A screw-capped sample vial needs a seal between cap and tube that holds 95 kPa, stays with the cap when it is opened, and bears autoclaving at 121 °C and storage in nitrogen vapour, not in the liquid, down to -196 °C; 5 million are needed a year. Measured down from the underside of the cap's flange, which is 12.8 mm across, the cap has a seat of 10.7 mm diameter for 0.9 mm, a groove of 9.6 mm diameter to 1.6 mm, and then a collar and thread of 10.7 mm that the seal has to pass over. When shut, the tube's rim, a round bead 12.4 mm outside with its crown on an 11.8 mm circle, stands 1.3 mm below the flange, and it turns against the seal as the cap is closed with no more than 0.15 N m.

The seal has to fill a 1.3 mm gap with some force in hand, so it is 1.6 mm thick when free: a squeeze of 0.3 mm, or 19%. Silicone of 50 Shore A keeps the closing torque low and stands the autoclave. It hardens in deep cold, so the cap must be tightened while warm.

The section is stepped. The upper part, with a 10.45 mm bore, grips the 10.7 mm seat. A lip 0.7 mm thick at the lower edge, with a 9.35 mm bore, fills the groove, and the collar under it lifts the ring off the rim on opening. Passing over the thread stretches the lip by 14%, which silicone takes easily.

The outside is 12.2 mm, about 12.4 once stretched on, which leaves room to swell under the flange. The ring is compression moulded, with the parting half-way up the lip, so flash stays off both sealing faces. The free edges are rounded by 0.2 mm.

CAD program (OpenSCAD, mm):

```openscad
// Gasket, lip down: z = 0 is the face that meets the tube's rim, and the cap's flange bears on the face at GASKET_T.

$fn = 96;

EDGE_R = 0.2;
BORE_D = 9.8;  // minor diameter of the thread in the tube
THREAD_D = 10.9;
PLAY = 0.2;  // off both diameters for the plug, the cap's threaded part
GASKET_D = 12.2;  // 12.4 when stretched on, and flush with the flange when squeezed
GASKET_T = 1.6;  // free
LIP_T = 0.7;
STRETCH = 0.25;  // of both its bores
PLUG_D = THREAD_D - PLAY;
ROOT_D = BORE_D - PLAY;

module rounded_rectangle(size, r) {
    offset(r = r)
        offset(delta = -r)
            square(size);
}

module gasket() {
    rotate_extrude()
        for (seat = [[PLUG_D, GASKET_T], [ROOT_D, LIP_T]]) {
            bore_d = seat[0] - STRETCH;
            translate([bore_d / 2, 0])
                rounded_rectangle([(GASKET_D - bore_d) / 2, seat[1]], EDGE_R);
        }
}

gasket();
```
